- Joins a magnetron's launcher, inside a closed metal case, to the waveguide outside. 100 kW at 915 MHz passes through.
- Datum: the guide's axis, at the inner face of the case's 2 mm wall. The opening is 247.65 x 123.8.
- The outer guide's flange is 337 x 213 x 14, with 18 clearance holes for M10: seven at 50 pitch along each long side, 87.5 from the axis, and two on each short side, 150 out and 29 above and below the axis.
- The launcher's welded aluminium walls reach 127.8 to each side, 73.9 up and 65.9 down.
- A conductive gasket 2.7 wide and 2.5 high seals against the case's wall.
- No spanner reaches the joint from inside.
- Four a year.

Since nobody can hold a nut inside the case, this flange carries the threads itself. All 18 holes are tapped M10 and the bolts are worked from outside. At 14 mm thick, the aluminium gives a thread 1.4 diameters long.

I use 6061 plate, which welds to the launcher's walls and holds a thread better than soft sheet. The blank is laser-cut to 337 x 213, to match the flange outside. Heat from the weld will warp it, so the face, the groove and the threads are machined once it is on the launcher.

The groove is 4 wide and 2 deep and runs round the opening, its middle 10 from the edge. It squeezes the gasket by a fifth and is then 84 % full, so the rubber has somewhere to go and the metal faces still meet. About 9 mm of metal remains between groove and bolt holes.

The model, in CadQuery:

```python
"""Launcher flange."""

import cadquery as cq

WG_A = 247.65
WG_B = 123.8
FLANGE, FLANGE_T, GROOVE = (337, 213), 14, (10, 4, 2)  # faced and grooved after welding; groove: offset from the opening, width, depth
FLANGE_HOLES = [(50 * k, v) for v in (87.5, -87.5) for k in range(-3, 4)] + [(u, v) for u in (-150, 150) for v in (-29, 29)]


def gasket_band(width, depth):
    offset = GROOVE[0]
    outer, inner = (
        cq.Workplane("XY").rect(WG_A, WG_B).offset2D(edge, "arc").extrude(depth)
        for edge in (offset + width / 2, offset - width / 2)
    )
    return outer.cut(inner)


hole = 10

result = (
    cq.Workplane("XY")
    .rect(*FLANGE)
    .extrude(FLANGE_T)
    .edges("|Z")
    .fillet(4)
    .faces(">Z")
    .workplane(origin=(0, 0, FLANGE_T))
    .rect(WG_A, WG_B)
    .cutThruAll()
    .pushPoints(FLANGE_HOLES)
    .hole(hole)
    .cut(gasket_band(GROOVE[1], GROOVE[2]))
)
```
